The screen-side half of a dash camera's housing carries the display, keys and circuit board; 50,000 are needed a year. Measured in mm from the middle of the spine's axis (x along it, y up, z to the driver), the housing is a wedge 60 wide with a 16.5 radius spine and a flat face at z 16.5 down to y -46, and the rear half joins it at z 0 above y -8 and along the sloping back below.

It holds a 47.8 x 34.6 display at y -21, a 54.6 x 40.2 x 1 window at y -22.8, a board with its front at z 9, and five 6 x 3.4 keys at 8.9 pitch on y 8.2. A microSD card (y -27.5, z 9.9) and a jack (z 6) enter on the left, USB-C on the right. At x ±25.1 it must press 1.5 mm O-rings on 10 mm groove roots, and it stops the left barrel's lug at 1.5 N·m.

Nearly everything locates on this piece, so I mould it in ABS with its ribs and bosses in one shot. The wall is 1.5 mm.

- **Openings:** the card slot (11.6 x 1.5 mm) and jack hole need a slide on the left. The USB slot runs out to the joint, which saves a second slide. A finger scoop at the card leaves 0.7 mm of wall.
- **Display and window:** 1 mm ribs frame the display with 0.2 mm play, open at the left for its ribbon. A rim 1 mm high protects the window's edge.
- **Keys:** the holes leave 0.2 mm all round.
- **O-rings:** saddles of 6.2 mm radius leave 1.2 mm over the groove root, so a centred ring is squeezed by 20%.
- **Stop:** two ribs 3 mm thick stand between the left flank and its saddle, which support them at both ends.
- **Screws:** 3.8 mm bosses have 1.25 mm pilots for 1.7 mm thread-forming screws.

CAD program (FreeCAD, mm):

```python
"""Front shell."""

import FreeCAD as App
import Part
from FreeCAD import Vector
from math import cos, pi, radians, sin, tan

WALL = 1.5
FINE_DRAFT = 0.6
PLAY = 0.2
SCREW_L = 6
PILOT_D = 1.25
BOSS_D = 3.8
WIDTH, SPINE_R, NOSE, SLOPE = 60, 16.5, 46, 30
CORNER_R, EDGE_R = 5, 1.3
ROOF = SPINE_R - WALL
STEP_Y = -8  # behind the barrels the joint of the shells steps down to the bottom edge
WINDOW, WINDOW_Y, WINDOW_R, WINDOW_T, RIM = (54.6, 40.2), -22.8, 2.5, 1, 0.9
PICTURE, PICTURE_X, PICTURE_Y = (40.8, 30.6), 1.5, -21  # the display's driver ledge lies to the left
DISPLAY, RIB = (47.8, 34.6, 2.4), 1
SEAM_Y, SEAM_W = 6.1, 0.5  # the line along the keys is a groove, so that both shells leave their cores
KEY = (6, 3.4)
KEY_Y = 8.2
KEY_PITCH = 8.9
KEY_GAP = 0.2
KEY_XS = [k * KEY_PITCH for k in range(-2, 3)]
BOARD_Z, BOARD_T = 8, 1
BOARD_TOP = BOARD_Z + BOARD_T
SWITCH_H = 1.9
KEY_PLAY = 0.1
KEY_Z = BOARD_TOP + SWITCH_H + KEY_PLAY
ARM_T = 1
PEG_D = 1.4
BAR_PEGS = [(s * 12.3, -1.8) for s in (-1, 1)]
BOARD_SCREWS = [(s * KEY_PITCH / 2, 3.4) for s in (-1, 1)]  # they also hold the heat spreader
SPINE_SCREWS = [(s * 22.7, 12.4) for s in (-1, 1)]  # they hold the necks' bearings shut
NOSE_SCREWS = [(s * 22.5, -40.6) for s in (-1, 1)]  # through the board
SLOT, CARD_Y, CARD_Z = (11.6, 1.5), -27.5, BOARD_TOP + 0.9  # for a microSD card, 11 x 1.0
SCOOP, SCOOP_DEPTH = (5.5, 2.9), 0.9  # lets a fingertip push the card, which latches flush, 0.8 further in
JACK_D = 4.4
JACK_Z = BOARD_Z - 2
USB, USB_Y, USB_TAB = (9.4, 3.4), -28.5, 10.6  # round a USB Type-C socket; a plug's grip of 12.35 x 6.5 clears the right head's sweep
DISPLAY_PLUG = (-21, -12)
NECK_R = 6.1
JOURNAL_R = 4.7
NECK_PLAY = 0.1
JOURNAL_X, JOURNAL_T, KEEPER_Y, KEEPER_W = 15.6, 1.2, 1.2, 4.6  # the inner bearing, and the rib that closes it from the front
LUG_W = 11
SADDLE_X, SADDLE_T, STOP_Y, STOP_Z, STOP_T, STOP_ANGLE = 25.1, 1.6, 4, 9.2, 3, 45

X_AXIS, Y_AXIS, Z_AXIS = Vector(1, 0, 0), Vector(0, 1, 0), Vector(0, 0, 1)


def edges_along(shape, axis):
    """The straight edges parallel to an axis."""
    return [
        e for e in shape.Edges if isinstance(e.Curve, Part.Line) and abs(e.Curve.Direction.dot(axis)) > 1 - 1e-6
    ]


def slab(x, y, w, d, z, h):
    """A box w x d about (x, y), from z up by h."""
    return Part.makeBox(w, d, h, Vector(x - w / 2, y - d / 2, z))


def posts(points, d, tip, root, draft=FINE_DRAFT):
    """Drafted bosses or core pins along z, d across at their tips."""
    length = abs(root - tip)
    root_r = d / 2 + length * tan(radians(draft))
    return [Part.makeCone(d / 2, root_r, length, Vector(x, y, tip), Vector(0, 0, root - tip)) for x, y in points]


def rib(x, y, w, d, tip, root, draft=FINE_DRAFT):
    """A drafted rib along z, w x d at its tip."""
    grow = 2 * abs(root - tip) * tan(radians(draft))
    (low, w1, d1), (high, w2, d2) = sorted([(tip, w, d), (root, w + grow, d + grow)])
    wedge = Part.makeWedge(-w1 / 2, low, -d1 / 2, -d2 / 2, -w2 / 2, w1 / 2, high, d1 / 2, d2 / 2, w2 / 2)
    return wedge.rotated(Vector(0, 0, 0), X_AXIS, 90).translated(Vector(x, y, 0))


def body(inset, side):
    """The wedge, so far under its skin, drafted for the front (side 1) or the back shell (-1)."""
    r, reach = SPINE_R - inset, 20
    lean = reach * tan(radians(FINE_DRAFT))
    block = rib(
        0, 0, WIDTH - 2 * (inset + lean), 2 * (NOSE - inset - lean), side * reach, -side * reach
    )
    corner_r = CORNER_R - inset
    for s, angle in ((-1, 180), (1, 270)):  # round the corners of the nose
        centre = Vector(s * (WIDTH / 2 - CORNER_R), CORNER_R - NOSE, -reach)
        corner = Part.makeBox(2 * CORNER_R, 2 * CORNER_R, 2 * reach, centre)
        cone = Part.makeCone(corner_r + side * lean, corner_r - side * lean, 2 * reach, centre, Z_AXIS, 90)
        block = block.cut(corner.rotated(centre, Z_AXIS, angle)).fuse(cone.rotated(centre, Z_AXIS, angle))

    top = Vector(-WIDTH, 0, r)
    tip = Vector(-WIDTH, -r / tan(radians(SLOPE / 2)), r)
    bottom = Vector(-WIDTH, -r * sin(radians(SLOPE)), -r * cos(radians(SLOPE)))
    outline = Part.Wire(
        [
            Part.LineSegment(top, tip).toShape(),
            Part.LineSegment(tip, bottom).toShape(),
            Part.Arc(bottom, Vector(-WIDTH, r, 0), top).toShape(),
        ]
    )
    wedge = Part.Face(outline).extrude(Vector(2 * WIDTH, 0, 0)).common(block)
    if inset < EDGE_R:
        edge = min(edges_along(wedge, X_AXIS), key=lambda e: e.CenterOfMass.y)
        wedge = wedge.makeFillet(EDGE_R - inset, [edge])  # runs on round both flanks
    return wedge


def behind_joint():
    """All that lies on the back shell's side of the joint."""
    floor = lambda y: (y, (-y * sin(radians(SLOPE)) - ROOF) / cos(radians(SLOPE)))
    points = [(80, 0), (STEP_Y, 0), floor(STEP_Y - WALL), floor(-90), (-90, -80), (80, -80), (80, 0)]
    outline = Part.makePolygon([Vector(-80, y, z) for y, z in points])
    return Part.Face(outline).extrude(Vector(160, 0, 0))


def stop_ribs(side):
    """Two for the left barrel in the front shell, two for the right one in the back shell."""
    x, w = -side * (SADDLE_X + WIDTH / 2) / 2, WIDTH / 2 - SADDLE_X
    ribs = rib(x, -STOP_Y, w, STOP_T, side * STOP_Z, side * SPINE_R).fuse(
        rib(x, STOP_Y, w, STOP_T, side * STOP_Z, side * SPINE_R)
    )
    lug = slab(0, 0, 2 * WIDTH, LUG_W + 0.1, -WIDTH / 2, WIDTH)
    for angle in (-STOP_ANGLE, STOP_ANGLE):  # the lug lands flat on their tips
        ribs = ribs.cut(lug.rotated(Vector(0, 0, 0), X_AXIS, angle))
    return ribs


def bearing_bores():
    neck = Part.makeCylinder(NECK_R + NECK_PLAY, WIDTH, Vector(SADDLE_X - SADDLE_T, 0, 0), X_AXIS)
    journal = Part.makeCylinder(
        JOURNAL_R + NECK_PLAY, 2 * JOURNAL_T, Vector(JOURNAL_X - JOURNAL_T, 0, 0), X_AXIS
    )
    bores = [neck, journal]
    return bores + [bore.mirror(Vector(0, 0, 0), X_AXIS) for bore in bores]


def flank_openings():
    """Card slot and jack, on the left."""
    slot = Part.makeBox(
        WALL + 0.5, SLOT[0], SLOT[1], Vector(-WIDTH / 2, CARD_Y - SLOT[0] / 2, CARD_Z - SLOT[1] / 2)
    )
    slot = slot.makeFillet(0.3, edges_along(slot, X_AXIS))
    jack = Part.makeCylinder(JACK_D / 2, WALL + 0.5, Vector(-WIDTH / 2, CARD_Y, JACK_Z), X_AXIS)
    w, h = SLOT[0] + 1.6, SLOT[1] + 0.8
    lead_in = Part.makeBox(  # lead-in for the card
        0.6, w, h, Vector(-WIDTH / 2, CARD_Y - w / 2, CARD_Z + 0.2 - h / 2)
    )
    lead_in = lead_in.makeFillet(0.6, edges_along(lead_in, X_AXIS))
    middle = Vector(SCOOP_DEPTH - SCOOP[1] - WIDTH / 2, CARD_Y, CARD_Z + 0.6)
    right, left = middle + Vector(0, SCOOP[0], 0), middle - Vector(0, SCOOP[0], 0)
    ellipse = Part.Ellipse(right, middle + Vector(0, 0, SCOOP[1]), middle)
    half = Part.Wire([Part.ArcOfEllipse(ellipse, 0, pi).toShape(), Part.LineSegment(left, right).toShape()])
    scoop = Part.Face(half).revolve(middle, Y_AXIS, 360)
    return slot.fuse(jack).fuse(lead_in).fuse(scoop)


def usb_slot():
    """In the right flank, open toward the joint: it fits the socket, and lower down passes the board's tab."""
    return rib(WIDTH / 2, USB_Y, 3 * WALL, USB[0], BOARD_Z + PLAY, -BOARD_Z).fuse(
        rib(WIDTH / 2, USB_Y, 3 * WALL, USB_TAB + 4 * PLAY, BOARD_Z - USB[1], -BOARD_Z)
    )


inside = stop_ribs(1)
for s in (-1, 1):  # saddles that press on the neck rings, and keepers over the inner bearings
    inside = inside.fuse(rib(s * SADDLE_X, (STEP_Y + SPINE_R) / 2, SADDLE_T, SPINE_R - STEP_Y, 0, SPINE_R))
    inside = inside.fuse(rib(s * JOURNAL_X, KEEPER_Y, JOURNAL_T, KEEPER_W, JOURNAL_R - 1, SPINE_R))

frame_z, (w, h, _) = KEY_Z + ARM_T, DISPLAY
frame = (  # frame round the display, open at the ribbon
    slab(0, PICTURE_Y, w + 2 * (PLAY + RIB), h + 2 * (PLAY + RIB), frame_z, SPINE_R - frame_z)
    .cut(slab(0, PICTURE_Y, w + 2 * PLAY, h + 2 * PLAY, frame_z, SPINE_R - frame_z))
    .cut(slab(-w / 2, DISPLAY_PLUG[1] - 1, 4 * RIB, 9, frame_z, SPINE_R - frame_z))
)
seats = [  # seats for the key strip's bar
    Part.makeCylinder(PEG_D / 2 + 0.6, SPINE_R - frame_z, Vector(x, y, frame_z)) for x, y in BAR_PEGS
]
inside = inside.fuse(frame)
for post in (
    seats
    + posts(BAR_PEGS, PEG_D, KEY_Z - 0.6, frame_z)
    + posts(BOARD_SCREWS + NOSE_SCREWS, BOSS_D, BOARD_TOP, SPINE_R)
    + posts(SPINE_SCREWS, BOSS_D, 0, SPINE_R)
):
    inside = inside.fuse(post)
for x, y in SPINE_SCREWS:
    inside = inside.fuse(rib(x, y + BOSS_D / 2, RIB, BOSS_D, 0, SPINE_R))
inside = inside.common(body(WALL / 2, 1))

# rim round the window
rim = slab(0, WINDOW_Y, WINDOW[0] + 2 * (PLAY + RIM), WINDOW[1] + 2 * (PLAY + RIM), SPINE_R, WINDOW_T)
rim = rim.makeFillet(WINDOW_R + PLAY + RIM, edges_along(rim, Z_AXIS))
rim = rim.makeChamfer(0.4, max(rim.Faces, key=lambda f: f.CenterOfMass.z).Edges)
opening = slab(0, WINDOW_Y, WINDOW[0] + 2 * PLAY, WINDOW[1] + 2 * PLAY, SPINE_R, WINDOW_T)
rim = rim.cut(opening.makeFillet(WINDOW_R + PLAY, edges_along(opening, Z_AXIS)))

picture = slab(
    PICTURE_X, PICTURE_Y, PICTURE[0] + 2 * PLAY, PICTURE[1] + 2 * PLAY, BOARD_TOP + 1, SPINE_R
)
keys = []
for x in KEY_XS:
    key = slab(x, KEY_Y, KEY[0] + 2 * KEY_GAP, KEY[1] + 2 * KEY_GAP, BOARD_TOP + 1, SPINE_R)
    keys.append(key.makeFillet(0.4 + KEY_GAP, edges_along(key, Z_AXIS)))
seam = slab(0, SEAM_Y, WIDTH, SEAM_W, SPINE_R * cos(SEAM_Y / SPINE_R) - 0.5, 2)

shell = (
    body(0, 1)
    .cut(body(WALL, 1))
    .cut(behind_joint())
    .fuse(inside)
    .cut(bearing_bores())
    .cut(posts(BOARD_SCREWS + NOSE_SCREWS, PILOT_D, ROOF - 0.1, BOARD_TOP))
    .cut(posts(SPINE_SCREWS, PILOT_D, SCREW_L + 1, 0))
    .fuse(rim)
    .cut(picture)
    .cut(keys)
    .cut(seam)
    .cut(flank_openings())
    .cut(usb_slot())
)

result = shell.removeSplitter()
Part.show(result)
```
